Small toothed pulleys in a robot's wrist slide onto keyed Ø19 shafts. Each has a flange on its inner side only, so the belt can be slipped on from outside. Design what then holds the pulley on its shaft and keeps the belt from walking off.

Measure from the pulley's outer end face. The shaft ends 2 mm inside it and has an M6 thread at least 17 mm deep in its centre. The pulley is 59.8 mm over its teeth, and the 20 mm belt on it measures 65 mm over its back. A cover's inner wall stands 9 mm away. The motor gives 6.5 Nm, all of it through the key. The space is dry and closed. 1,200 a year.

One disc can do both jobs: it clamps the pulley and is its missing flange. Its diameter is 66 mm, just over the belt's back at 65, so a wandering belt meets it across its full thickness.

The cover leaves 9 mm. A 5 mm washer under an M6 cap head would need 11 mm, so I countersink the disc for a flat head and it ends at 5 mm. Because the shaft stops 2 mm short, the screw pulls the washer against the pulley and not against the shaft.

No torque passes here and the belt touches the edge lightly. Aluminium 6061-T6 is enough and adds little to the turning mass. It is turned from bar and parted off, with its edges broken so that they do not cut the belt.

The model, in FreeCAD:

```python
"""Pulley washer."""

import math
import FreeCAD as App
import Part
from FreeCAD import Vector

CLEAR = {4: 4.5, 5: 5.5, 6: 6.6, 8: 9, 10: 11, 12: 13.5, 16: 17.5}
PULLEY_FLANGE = 33
PULLEY_WASHER = 5


def broken(profile):
    """A turned profile with its chamfers: a third number breaks that corner."""
    points = []
    for before, p, after in zip(profile[-1:] + profile, profile, profile[1:] + profile[:1]):
        for q in (before, after) if len(p) > 2 else (None,):
            share = p[2] / math.dist(p[:2], q[:2]) if q else 0
            points.append(tuple(p[i] + share * (q[i] - p[i]) if q else p[i] for i in (0, 1)))
    return points


def turned(profile):
    points = [Vector(r, 0, z) for r, z in broken(profile)]
    section = Part.Face(Part.makePolygon(points + points[:1]))
    return section.revolve(Vector(0, 0, 0), Vector(0, 0, 1), 360)


def washer_profile(diameter, thick, screw):
    """An end washer, countersunk for an ISO 10642 screw."""
    hole, sink = CLEAR[screw] / 2, 1.12 * screw
    return [(hole, 0), (diameter / 2, 0, 0.5), (diameter / 2, thick, 1), (sink, thick), (hole, thick - sink + hole)]


PULLEY_WASHER_PROFILE = washer_profile(2 * PULLEY_FLANGE, PULLEY_WASHER, 6)

result = turned(PULLEY_WASHER_PROFILE)
Part.show(result)
```
